Each compartment of a hospital delivery robot needs a seal between its door and the frame's front plate. Four compartments a robot make 800 seals a year.

Take the middle of the compartment's opening, on the front plate's face, as datum. The opening is 272 mm wide and 368 high, with 10 mm corner radii. The seal lies on the plate around it, and may spread 9 mm outward before it meets the latch's cut-out.

The shut door presents a flat aluminium face 4 mm in front of the plate. At the latch side it can be pushed in until 2.5 mm remain. The door swings shut about a vertical hinge.

A small solenoid latch holds the door, so the seal may push back with only a few newtons in all. It must keep out wiping liquid and disinfectant for years.

A few newtons round 1.3 m of seal rule out a solid or bulb section. A thin lip that bends is soft enough, so the section is a V: a base 8 mm wide and 0.8 thick, and a lip about 1 mm thick that rises to 5 mm.

The shut door bends the lip by 1 mm, by estimate with about 2 N in all; this is to be tested. When the door is pushed in to 2.5 mm, the lip folds down on the base and still fits.

The V opens outward, so liquid that runs in from outside presses the lip against the door. Its 8 mm stay inside the 9 allowed.

I choose silicone of 40 Shore A, which bears disinfectants. It is pressed in one closed ring, so no joint can open at a corner. The core that forms the V lies round the outside of the ring, so the soft ring is peeled off it inward, one side after another. Its flat base is bonded to the plate.

The part in CadQuery (millimetres):

```python
"""Door gasket. A V seal of 40 Shore A. The door bends its lip by 1 with about 2 N, half of which bears on the latch."""

import math
import cadquery as cq

OPENING = (272, 368, 10)
GASKET_W = 8
GASKET_H = 5
GASKET_T = 0.8

w, h, t, edge = GASKET_W, GASKET_H, GASKET_T, OPENING[0] / 2
lip = t * math.hypot(w, h) / w
end, r = OPENING[1] / 2, OPENING[2]
opening = (
    cq.Workplane("XY")
    .moveTo(edge, 0)
    .lineTo(edge, end - r)
    .tangentArcPoint((-r, r))
    .lineTo(-edge + r, end)
    .tangentArcPoint((-r, -r))
    .lineTo(-edge, -end + r)
    .tangentArcPoint((r, -r))
    .lineTo(edge - r, -end)
    .tangentArcPoint((r, r))
    .close()
)
gasket = (
    cq.Workplane("XZ")
    .polyline([(edge + u, z) for u, z in ((0, 0), (w, 0), (w, t), (2, t), (2, t + 0.5), (w, h - lip), (w, h), (w - 0.3, h), (0, t + 0.6))])
    .close()
    .sweep(opening)
)

result = gasket
```
